A transfer switch has a drive unit that an electrician can lift off. The part described here joins the drive's shaft to the switch's main shaft. Heights are from the gearbox floor, in mm, outwards.

- Both shafts are 10 mm square, with one corner bevelled to 5.5 mm from the axis and the others rounded to 0.5 mm. The main shaft enters from behind and ends at 11.5; the drive shaft begins at 13.
- The drive may go on only if both shafts stand in the same position. The drive shaft stays in the coupling when it comes off.
- Bearing in the floor: 18 mm bore, from -4 to 2.
- The output wheel runs free on the coupling, in an 18 mm bush from 3.8 to 18.8. Ahead of that its bore is 20 mm.
- A clutch ring on the drive shaft must stop at 27.5 when engaged.
- Nothing may stand behind -5.5, the drive's back.
- Torque: up to 15.8 N m. Yearly quantity: 12,000.

One sleeve does three jobs: it joins the shafts, is the journal for two bearings, and stops the clutch ring with its front end. It is turned from free-cutting steel, 32 mm long and 17.94 mm in diameter, and zinc-plated.

- The bore is a 10.1 mm square with one corner filled in to 5.55 mm from the axis. A shaft's full corner reaches 6.9 mm, so it enters one way only. A 10.5 mm drilled hole leaves just the corners to broach.
- A 22 mm collar, 1.6 mm thick, sits between the floor bearing and the output wheel and fixes the coupling endways.
- A 3 mm cross hole takes a pin that holds the drive shaft. It lies just ahead of the wheel's bush, so it doesn't break the running surface.

Between the shaft ends the sleeve carries the torque alone. Counting only the ring outside the square's corners, that is 15.8 N m / 730 mm³ = 22 MPa.

CAD program (CadQuery, mm):

```python
"""Coupling. Pinned to the drive shaft; its rear half slips over the main shaft only if drive and switch stand in the same position.

z = 0 is its rear end, 4.5 mm behind the gearbox floor, and z points outwards. The places from 168 to 200 are counted from the
switch's mounting plate, where the gearbox floor is at 172.5."""

import math

import cadquery as cq

FIT = 0.06  # in machined and sized bearings
EDGE = 0.4  # chamfer on the sleeve's ends
SQUARE = 10
SQUARE_BORE = 10.1
SQUARE_R = 0.5
KEY_FLAT = 5.5  # from the axis to the one bevelled corner of both shafts
JOURNAL = 18
BUSH_FLANGE_T = 2
GEAR_FLOOR = 172.5
WHEEL_BACK = 176.3
COUPLING_BACK, COUPLING_FRONT, COUPLING_PIN, BROACH_PILOT = 168, 200, 193, 10.5
COLLAR_D, COLLAR_BACK, COLLAR_FRONT = 22, GEAR_FLOOR + BUSH_FLANGE_T + 0.1, WHEEL_BACK - 0.1
CROSS_PIN = 3


def keyed_square(size, length):
    """The shafts' section, which fits one way only: a square with one corner bevelled."""
    half = size / 2
    bevel = (KEY_FLAT + (size - SQUARE) / 2) * math.sqrt(2) - half
    return (
        cq.Workplane("XY")
        .polyline([(-half, -half), (half, -half), (half, bevel), (bevel, half), (-half, half)])
        .close()
        .extrude(length)
        .edges("|Z and (<X or <Y)")
        .fillet(SQUARE_R)
    )


length = COUPLING_FRONT - COUPLING_BACK
collar = (
    cq.Workplane("XY", origin=(0, 0, COLLAR_BACK - COUPLING_BACK))
    .circle(COLLAR_D / 2)
    .extrude(COLLAR_FRONT - COLLAR_BACK)
)
pilot = cq.Workplane("XY").circle(BROACH_PILOT / 2).extrude(length)
cross_hole = (
    cq.Workplane("XZ")
    .center(0, COUPLING_PIN - COUPLING_BACK)
    .circle(CROSS_PIN / 2)
    .extrude(JOURNAL, both=True)
)

result = (
    cq.Workplane("XY")
    .circle((JOURNAL - FIT) / 2)
    .extrude(length)
    .edges("%CIRCLE")
    .chamfer(EDGE)
    .union(collar)
    .cut(pilot)
    .cut(keyed_square(SQUARE_BORE, length))
    .cut(cross_hole)
)
```
